- Two of these carry a drone's pump beam below its centre body.
- Above: the underside of a 2 mm aluminium deck. Below: the top of a 2 mm aluminium beam, 195 mm lower. Both faces are level.
- The pair stands 72 mm to each side of the centre, on the cross axis, and passes through the floor of the plastic housing.
- The upper joint can be reached only from above the deck, the lower one only from under the beam.
- Load: beam, pumps and fittings weigh about 1.8 kg, with their centre some 220 mm under the deck. Allow for a 3 g jolt sideways on landing.
- Wet with spray and hosed down.
- Quantity: 600 a year.

Both joints are made from outside the gap, so the simplest piece is a solid bar with a thread in each end. A tube would need inserts.

I saw 14 mm round 6061, face it to 195 mm and tap M6, 14 mm deep, at both ends. The outside stays as bought, and anodising protects it from the spray. The length sets the beam's height, so the ends are faced on the lathe and not left as sawn.

Each hanger takes half the weight. A 3 g jolt is 0.9 × 9.81 × 3 = 26 N, and at 220 mm that bends the top with 5.8 N m. A 14 mm bar has 269 mm³, so the stress is 22 MPa, far below what 6061-T6 yields at. The diameter also leaves 4 mm of metal round the M6 thread and a broad face against the thin deck.

The model, in build123d:

```python
"""Hanger. z = 0 is its lower end, on the beam; DECK_GAP and BEAM_TOP count from a level 25 above the deck's upper face."""

import math
from build123d import *

LEAD_IN = 0.5
DECK_GAP, DECK_T = 25, 2
BEAM_TOP = -222
HANGER_D = 14
HANGER_TAP = 14


def tan(degrees):
    return math.tan(math.radians(degrees))


def outline(corners, plane=Plane.XY):
    """A closed outline through corners (u, v) or (u, v, radius)."""
    with BuildSketch(plane) as sketch:
        Polygon(*[c[:2] for c in corners], align=None)
        for u, v, *radius in corners:
            if radius and radius[0]:
                fillet(sketch.vertices().sort_by_distance((u, v, 0))[0], radius[0])
    return sketch.sketch


def disc(diameter, plane):
    with BuildSketch(plane) as sketch:
        Circle(diameter / 2)
    return sketch.sketch


def turned(profile):
    """The half section of a round piece, from (diameter, z) corners."""
    return outline([(d / 2, z, *r) for d, z, *r in profile], Plane.XZ)


def bore(diameter, start, way, depth, mode=Mode.SUBTRACT):
    """A round hole, or with Mode.ADD a round boss, in the piece that is being built."""
    extrude(disc(diameter, Plane(start, z_dir=way)), depth, dir=way, mode=mode)


def drilled(diameter, start, way, depth):
    """A blind hole that ends in the drill's point."""
    section = turned([(0, 0), (diameter, 0), (diameter, depth), (0, depth + diameter / 2 / tan(59))])
    revolve(Plane(start, z_dir=way) * section, Axis(start, way), mode=Mode.SUBTRACT)


UP = (0, 0, 1)
DOWN = (0, 0, -1)
HANGER_L = -DECK_GAP - DECK_T - BEAM_TOP

with BuildPart() as hanger:
    bore(HANGER_D, (0, 0, 0), UP, HANGER_L, Mode.ADD)
    chamfer(hanger.edges().filter_by(GeomType.CIRCLE), LEAD_IN)
    for z, way in ((0, UP), (HANGER_L, DOWN)):
        drilled(5, (0, 0, z), way, HANGER_TAP + 4)
        bore(6, (0, 0, z), way, HANGER_TAP)

result = hanger.part
```
